- Purpose: joins an ultra-high-vacuum pump to the customer's chamber with a metal seal.
- Datum: the sealing face and its axis.
- Mating flange: CF160 to ISO 3669, 203 mm outside, 22 mm thick, 20 clearance holes of 8.4 mm on 181 mm, the first 9° from the cross axis.
- Gasket: copper, 171.25 x 152.6 x 2 mm. The standard knife edge is 166.1 mm across, 0.65 mm under the face, in a 171.4 mm recess.
- Neck behind: 304L tube, 152.4 mm outside, 146.4 mm bore, welded from the vacuum side.
- Seal load: up to 290 N per mm of knife, about 150 kN in all.
- Helium must reach the gasket's outside during leak tests.
- Bakes to 400 °C; 200 a year.

The standard fixes the front, so my choices lie in the material, the neck joint and the leak-test path. I turn the flange from a forged 304L ring. Forging breaks up the long inclusions that can leak through rolled bar.

The knife has a 20° outer flank. With the faces shut, it bites 0.35 mm into its side of the gasket: half of 2 mm, less 0.65.

A socket in the back, 153.1 mm across and 12 mm deep, takes the neck with 0.7 mm play. The flange's bore is 146.4 mm, flush with the tube, so the inner weld closes the gap on the vacuum side. The weld lies 10 mm behind the sealing face, which keeps its heat and shrinkage away from the knife.

Two radial grooves, 1.5 mm wide, run from the recess to the rim, midway between bolt holes. At 2.5 mm they are deeper than the 1.6 mm recess wall, so helium can pass when the faces touch.

The part in build123d (millimetres):

```python
"""Inlet flange."""

from math import radians, tan
from build123d import *

EDGE = 0.5
WELD_PLAY = 0.7
NECK_D = 152.4
NECK_T = 3
NECK_SOCKET = 12
CF160 = dict(d=203, t=22, holes=20, hole=8.4, circle=181, start=9, recess=171.4, knife=166.1, gasket_bore=152.6)
KNIFE_DEPTH, KNIFE_ANGLE, KNIFE_BACK, FLOOR_DEPTH = 0.65, 20, 0.3, 1.2
KNIFE_SLOPE = tan(radians(KNIFE_ANGLE))
ROOT_W = 0.55  # the grooving tool leaves a relief of its own width at the foot of the flank
LEAK_W, LEAK_DEPTH = 1.5, 2.5


def turned(*profile):
    """A solid about z from its corners: (diameter, height) or (diameter, height, radius)."""
    with BuildPart() as part:
        with BuildSketch(Plane.XZ) as section:
            Polygon(*[(d / 2, z) for d, z, *_ in profile], align=None)
            for d, z, r in [corner for corner in profile if len(corner) == 3]:
                fillet(section.vertices().sort_by_distance((d / 2, z))[0], r)
        revolve(axis=Axis.Z)
    return part.part


def flank_depth(cf, d):
    return KNIFE_DEPTH + (d - cf["knife"]) / 2 * KNIFE_SLOPE


def knife_edge(cf):
    """Gasket recess of a flange that seals on z = 0, from the face inward."""
    wall, foot = cf["recess"], cf["recess"] - 2 * ROOT_W
    return [(wall, 0), (wall, flank_depth(cf, wall)), (foot, flank_depth(cf, wall)), (foot, flank_depth(cf, foot)),
            (cf["knife"], KNIFE_DEPTH), (cf["knife"] - 2 * KNIFE_BACK, FLOOR_DEPTH)]


def bolt_circle(cf):
    return PolarLocations(cf["circle"] / 2, cf["holes"], cf["start"])


def flange(cf, hole, bore, socket=0, socket_depth=0):
    d, t = cf["d"], cf["t"]
    with BuildPart() as part:
        add(turned(*knife_edge(cf), (bore, FLOOR_DEPTH), (bore, t), (d - 2 * EDGE, t), (d, t - EDGE), (d, EDGE), (d - 2 * EDGE, 0)))
        with Locations((0, 0, t)):
            if socket:
                Hole(socket / 2, socket_depth)
            with bolt_circle(cf):
                Hole(hole / 2)
    return part.part


with BuildPart() as part:
    add(flange(CF160, CF160["hole"], NECK_D - 2 * NECK_T, NECK_D + WELD_PLAY, NECK_SOCKET))
    with BuildSketch(), PolarLocations((CF160["d"] + CF160["recess"]) / 4, 2, 90):  # leak-test grooves
        SlotCenterToCenter((CF160["d"] - CF160["recess"]) / 2, LEAK_W)
    extrude(amount=LEAK_DEPTH, mode=Mode.SUBTRACT)

result = part.part
```
